A rover's electronics box has 6 mm plywood walls and works at -30 °C. This is the insulation for the wall that carries the lid's hinges and a radio. Heights are from the box's underside, widths from the wall's middle.

- Wall: 90 mm wide at the bottom, 200 wide from 97 up, 260 high. The top 14 mm stays bare.
- Gold cloth, 0.5 mm thick, is drawn over the pad, round its edges, and bonded down along quilted seams. The covered pad is then glued to the wall.
- Radio: its foot, 14 wide and 76 high, passes through, centred at 156. The radio's case begins 9.5 mm from the wall.
- Four hinge rivets at ±60 and ±86, height 238, with heads 5.6 across and 1.9 high.
- Three a year.

Under the radio there is 9.5 mm of room. Foam of 8 mm with its cloth takes 8.5 and leaves a millimetre. If foam conducts 0.035 W/m K and plywood 0.13, the full 8 mm would resist heat about five times as well as the wall behind it. The grooves for the quilting are 12 mm wide at the face and bring the pad as a whole down to the worth of some 6.5 mm, about four times the wall.

I cut it from sheet, without a mould. The outline follows the wall but is 0.5 mm smaller all round, which leaves room for the cloth. The window for the radio's foot is 17 x 79 mm, so 1 mm stays free on each side once the cloth is turned in. Four 7 mm holes let the pad lie flat over the rivet heads.

The cloth needs somewhere to be bonded down, so I rout V-grooves 3.5 mm deep in two diagonal sets, 44 mm apart along an edge. At 120 degrees they are open enough to press the cloth in. The same cutter runs along the rim and bevels it. The price is thinner insulation at the seams, 4.5 mm.

The model, in build123d:

```python
"""Hinge side pad."""

import math
from build123d import *

RIVET_D = 3.2
BOX_H = 260
BOX_KNEE = 97
BOX_L, BOX_FLOOR = 200, 90
PAD_T, QUILT_T, QUILT_MARGIN = 8, 0.5, 14  # the margin lies under the rim
QUILT_PITCH, QUILT_DIP, QUILT_VEE = 44, 3.5, 120  # the seams: spacing along an edge, depth, angle
BLANKET = PAD_T + QUILT_T
HINGE_R = 3
HINGE_Y = 73
HINGE_RIVET = 19
HINGE_RIVETS = 26
HINGE_Z = BOX_H - HINGE_R
HINGE_ROW = [y + s * HINGE_RIVETS / 2 for y in (-HINGE_Y, HINGE_Y) for s in (-1, 1)]
RADIO = (50, 30, 92)
RADIO_Z = 156
X = Vector(1, 0, 0)
Z = Vector(0, 0, 1)


def at(x, y, z, way=Z, side=None):
    """A place whose z points along way, and whose x along side."""
    way = Vector(way)
    return Plane((x, y, z), x_dir=side or (X if abs(way.X) < 1e-6 else Z.cross(way)), z_dir=way).location


def both_sides(half):
    """An outline from its right half."""
    return half + [(-p[0], *p[1:]) for p in reversed(half) if p[0]]


def outline(corners, plane=Plane.XY):
    """A sketch through corners (x, y) or (x, y, radius)."""
    with BuildSketch(plane) as sketch:
        Polygon(*[c[:2] for c in corners], align=None)
        for x, y, radius in (c for c in corners if len(c) > 2 and c[2]):
            fillet(sketch.vertices().sort_by_distance((x, y, 0))[0], radius)
    return sketch.sketch


def side_profile(top=BOX_H):
    return both_sides([(BOX_FLOOR / 2, 0), (BOX_L / 2, BOX_KNEE), (BOX_L / 2, top)])


HINGE_HOLES = [(y, HINGE_Z - HINGE_RIVET) for y in HINGE_ROW]


def seams(corners):
    """The lines (start, end) along which a panel is quilted: its hem, and two sets of diagonals."""
    room, lines = outline(corners).bounding_box(), []
    for start, end in zip(map(Vector, corners), map(Vector, corners[1:] + corners[:1])):
        way = (end - start).normalized()
        lines += [(start + way.cross(Z) - way * PAD_T, end + way.cross(Z) + way * PAD_T)]
    w, h = room.size.X / 2 + PAD_T, room.size.Y / 2 + PAD_T
    count = round((w + h - 2 * PAD_T) / QUILT_PITCH)
    for shift in ((k + 0.5) * QUILT_PITCH for k in range(-count, count)):
        ends = max(-h, -w - shift), min(h, w - shift)
        lines += [tuple(room.center() + (shift + y, s * y) for y in ends) for s in (-1, 1)]
    return lines


def cushion(corners, windows, under=0):
    """A quilted panel, or what lies so far under its skin; windows are (x, y, width, height)."""
    spread = 2 * QUILT_DIP * math.tan(math.radians(QUILT_VEE / 2))
    vee = [(0, -QUILT_DIP), (spread, QUILT_DIP), (-spread, QUILT_DIP)]
    grooves = [extrude(outline(vee, Plane(at(a.X, a.Y, BLANKET - under, b - a, Z.cross(b - a)))), (b - a).length) for a, b in seams(corners)]
    plan = offset(outline(corners), -under, kind=Kind.INTERSECTION) if under else outline(corners)
    with BuildPart() as part:
        extrude(plan, BLANKET - under, dir=Z)
        for groove in grooves:
            add(groove, mode=Mode.SUBTRACT)
        for x, y, width, height in windows:
            with Locations((x, y)):
                Box(width + 2 * under, height + 2 * under, 3 * BLANKET, mode=Mode.SUBTRACT)
    return part.part


def pad(corners, windows, rivets=()):
    """The foam wadding."""
    wadding = cushion(corners, windows, QUILT_T)
    with BuildPart() as part:
        add(wadding)
        for place in rivets:
            with Locations(place):
                Hole(RIVET_D + 0.3)
    return part.part


HINGE_SIDE_QUILT = side_profile(BOX_H - QUILT_MARGIN), [(0, RADIO_Z, 16, RADIO[2] - 14)]

result = pad(*HINGE_SIDE_QUILT, HINGE_HOLES)
```
